The main fuse of a drone hangs under its power board and carries 90 A steadily and 220 A for three seconds. At each end the fuse has a copper tab, 0.8 mm thick with a 5.3 mm hole, held by an M5 x 10 screw with a conical washer 1.2 mm thick. The board is a 2 mm copper laminate with a plated 7.1 mm hole for each terminal. The joint must stay tight through heat and vibration, though laminate creeps under a clamped screw, and the fuse must be changed from below; 60 terminals are needed a year.

If the screw squeezed the laminate, the joint would slacken as the board creeps. So the tab is clamped against a metal stud, and the stud is soldered to the board: the screw's force never passes through laminate.

I turn it from C360 brass, which cuts cleanly, conducts well enough over so short a path, and solders once tinned. A 7 mm spigot, 3 mm long, goes through the 2 mm board and leaves 1 mm for a fillet of solder. Below it, a 12 mm collar, 5 mm high, lies against the board's copper and offers the tab a broad face.

The M5 thread runs right through, 8 mm long. That is what the 10 mm screw has left after washer and tab, so all of the thread is used. The thinnest section, round the thread in the spigot, is 19 mm²: under 5 A/mm² at 90 A.

CAD program (CadQuery, mm):

```python
"""Fuse stud. Soldered into the board, so that the fuse is clamped metal to metal, with no laminate under the screw."""

import cadquery as cq

EDGE = 0.3
STUD_D = 12
STUD_H = 5
STUD_SPIGOT_D = 7
STUD_SPIGOT = 3
BORE_D = 5

result = (
    cq.Workplane("XY")
    .circle(STUD_D / 2)
    .circle(BORE_D / 2)
    .extrude(-STUD_H)
    .union(
        cq.Workplane("XY")
        .circle(STUD_SPIGOT_D / 2)
        .extrude(STUD_SPIGOT)
        .faces(">Z")
        .chamfer(EDGE)
        .cut(cq.Workplane("XY").circle(BORE_D / 2).extrude(STUD_SPIGOT))
    )
)
```
